Backbone of a robot's vertical axis; 20 a year. Datum: its back, on the centre line, z up from the carriage's middle.

- Carriage: two arms at z ±38, with M4 threads at x ±44, ±54 and two 4 mm dowels at x ±13 on the upper arm. Its belt clamp has two screws at x ±12.5, z 0, needed at belt changes.
- In front: rail of size 15, 280 long, middle at z 142, M4 at 60 pitch, against three 4 mm pins at x 9.5, 90 apart.
- Motor housing: M5 at x ±29.5, z 184 and 219; dowels at z 201.5.
- Lower bearing: M5 at x ±20, dowels at ±10, z -38.
- Home switch: M3 at x 36 ±9.5, z 142.5.
- A hood, 123 wide inside, and a lid at z 288 screw on.

The slide, 11 kg at 3 m/s², passes close in front; take its weight 177 mm from the datum.

Rail, motor housing and lower bearing must stay in line, so one flat plate carries all three. It is 10 mm of 6061, 122.8 mm wide to slip into the hood, and runs from z -46 to 288.

The slide's moment is 11 x 12.8 x 0.167 = 23.5 N m about the front face. The weakest section that carries all of it is the row of screws at the upper arm, where counterbores and dowel holes leave 83 mm. The row at the lower arm leaves only 63 mm, but there the arms have taken up the moment. With 83 x 10² / 6 = 1380 mm³ the stress is 17 MPa.

The arm screws sink 4.4 mm into the front, out of the slide's way. Those of housing and bearing come from behind and sink 5.4 mm. Two 10 mm holes let the belt clamp's screws out, so the head can stay on at a belt change.

It is milled in two set-ups, and a jig guides the drill for the threads in its edges. The dowel and pin holes are held to H7 and masked when the plate is anodised.

CAD program (build123d, mm):

```python
"""Head plate."""

from build123d import *

RIGHT = (1, 0, 0)
BACK = (0, 1, 0)
FRONT = (0, -1, 0)
UP = (0, 0, 1)
DOWN = (0, 0, -1)
BOTH = (-1, 1)
CUT = Mode.SUBTRACT
PITCH = {3: 0.5, 4: 0.7, 5: 0.8, 6: 1, 8: 1.25, 12: 1.75, 16: 1.5, 20: 1.5}
TAP_DRILL = {3: 2.5, 4: 3.3, 5: 4.2, 6: 5, 8: 6.8, 12: 10.2, 16: 14.5, 20: 18.5}
CLEAR = {3: 3.4, 4: 4.5, 5: 5.5, 6: 6.6, 8: 9}
COUNTERBORE = {3: 6, 4: 8, 5: 10}
SHEET = 1.5
CLAMP_SCREW_XS = (-12.5, 12.5)
FLAG_W = 8
HOME_MARGIN = 1.5  # the flag breaks the beam so far before the buffer
SWITCH_PITCH = 19
RAIL_15 = dict(w=15, h=12.5, pitch=60, m=4, head=7.5, sink=5.3, top=24, gap=4.5, wide=34, long=56.8, bx=26, by=26, deep=6)
Z_RAIL_L = 280
DATUM_PITCH = 180
DATUM_D = 4
ARM_Y = 38
HEAD_SCREWS = [(a * x, b * ARM_Y) for a in BOTH for x in (44, 54) for b in BOTH]
HEAD_DOWELS = [(s * 13, ARM_Y) for s in BOTH]
HEAD_W = 126
HEAD_LOW = -43
HEAD_TOP = 294
PLATE_T = 10
LID_T = 6
PLATE_W, PLATE_LOW, LID_Z = HEAD_W - 2 * SHEET - 0.2, -46, HEAD_TOP - LID_T
HOOD_SCREW_ZS = (-26, 50, 280)
LID_SCREW_XS = (-45, 0, 45)
Z_RANGE = (-70, 80)
Z_RAIL_Z = 142
Z_MOTOR_Z = 230
HOUSING_Z = 173
HOUSING_W = 72
HOUSING_TUNNEL = 23
HOUSING_FOOT_X = (HOUSING_W / 2 + HOUSING_TUNNEL) / 2
HOUSING_SCREWS, HOUSING_DOWELS = [(s * HOUSING_FOOT_X, z) for s in BOTH for z in (184, 219)], [(s * HOUSING_FOOT_X, (HOUSING_Z + Z_MOTOR_Z) / 2) for s in BOTH]
STEADY_TOP = HEAD_LOW + 10
STEADY_SCREW_XS = (-20, 20)
STEADY_DOWEL_XS = (-10, 10)
NUT_Z = 55
Z_FLAG_X = 36
Z_FLAG_Z = NUT_Z + 5


def at(point, way=UP, across=None):
    """A place whose z points that way."""
    return Plane(origin=point, x_dir=across or (BACK if abs(way[0]) == 1 else RIGHT), z_dir=way).location


def spot(place, point=(0, 0, 0)):
    return [round(v, 3) for v in (place * Pos(*point)).position]


def on_z(points, z):
    return [(x, y, z) for x, y in points]


def on_y(points, y):
    return [(x, y, z) for x, z in points]


def span(size, middle=0):
    return middle - size / 2, middle + size / 2


def block(xs, ys, zs, mode=Mode.ADD, r=0, along="z"):
    """A rectangle, with corners of radius r, extruded along one axis."""
    (x0, x1), (y0, y1), (z0, z1) = sorted(xs), sorted(ys), sorted(zs)
    middle = ((x0 + x1) / 2, (y0 + y1) / 2, (z0 + z1) / 2)
    way, w, h, length = {"z": (UP, x1 - x0, y1 - y0, z1 - z0), "y": (FRONT, x1 - x0, z1 - z0, y1 - y0), "x": (RIGHT, y1 - y0, z1 - z0, x1 - x0)}[along]
    with BuildSketch(Plane(at(middle, way)).offset(-length / 2)) as outline:
        RectangleRounded(w, h, r) if r else Rectangle(w, h)
    extrude(outline.sketch, amount=length, dir=way, mode=mode)


def rods(points, way, d, length, mode=Mode.ADD):
    with Locations(*[at(p, way) for p in points]):
        Cylinder(d / 2, length, align=(Align.CENTER, Align.CENTER, Align.MIN), mode=mode)


def holes(points, way, d, depth):
    rods(points, way, d, depth, CUT)


def tapped(points, way, m, depth):
    """Blind threads, drilled three pitches deeper."""
    holes(points, way, m, depth)
    holes(points, way, TAP_DRILL[m], depth + 3 * PITCH[m])


def counterbored(points, way, m, depth, sink):
    holes(points, way, CLEAR[m], depth)
    holes(points, way, COUNTERBORE[m], sink)


def rail_holes(size, length):
    count = int((length - 12) // size["pitch"]) + 1
    return [(k - (count - 1) / 2) * size["pitch"] for k in range(count)]


def datum_pins(size, rail_y, pitch=DATUM_PITCH):
    return [(k * pitch, rail_y - (size["w"] + DATUM_D) / 2) for k in (-1, 0, 1)]


Z_RAIL = at((0, -PLATE_T, Z_RAIL_Z), FRONT, UP)
Z_SWITCH = at((Z_FLAG_X, -PLATE_T, Z_FLAG_Z + Z_RANGE[1] + FLAG_W / 2 - HOME_MARGIN), FRONT, UP)
STEADY_SCREWS, STEADY_DOWELS = ([(x, (HEAD_LOW + STEADY_TOP) / 2) for x in xs] for xs in (STEADY_SCREW_XS, STEADY_DOWEL_XS))
Z_DATUM_PINS = datum_pins(RAIL_15, 0, DATUM_PITCH / 2)

with BuildPart() as plate:
    block(span(PLATE_W), (-PLATE_T, 0), (PLATE_LOW, LID_Z))
    counterbored(on_y(HEAD_SCREWS, -PLATE_T), BACK, 4, PLATE_T, 4.4)
    holes(on_y(HEAD_DOWELS + HOUSING_DOWELS + STEADY_DOWELS, 0), FRONT, 4, PLATE_T)
    holes([spot(Z_RAIL, point) for point in on_z(Z_DATUM_PINS, 0)], BACK, DATUM_D, PLATE_T)
    holes([(x, 0, 0) for x in CLAMP_SCREW_XS], FRONT, 10, PLATE_T)  # the belt clamp's screws come out here when the Y belt is changed
    counterbored(on_y(HOUSING_SCREWS + STEADY_SCREWS, 0), FRONT, 5, PLATE_T, 5.4)
    holes([spot(Z_RAIL, (x, 0, 0)) for x in rail_holes(RAIL_15, Z_RAIL_L)], BACK, 4, PLATE_T)
    holes([spot(Z_SWITCH, (0, y, 0)) for y in span(SWITCH_PITCH)], BACK, 3, PLATE_T)
    tapped([(x, -PLATE_T / 2, LID_Z) for x in LID_SCREW_XS], DOWN, 4, 9)
    for s in BOTH:
        tapped([(s * PLATE_W / 2, -PLATE_T / 2, z) for z in HOOD_SCREW_ZS], (-s, 0, 0), 3, 8)

result = plate.part
```
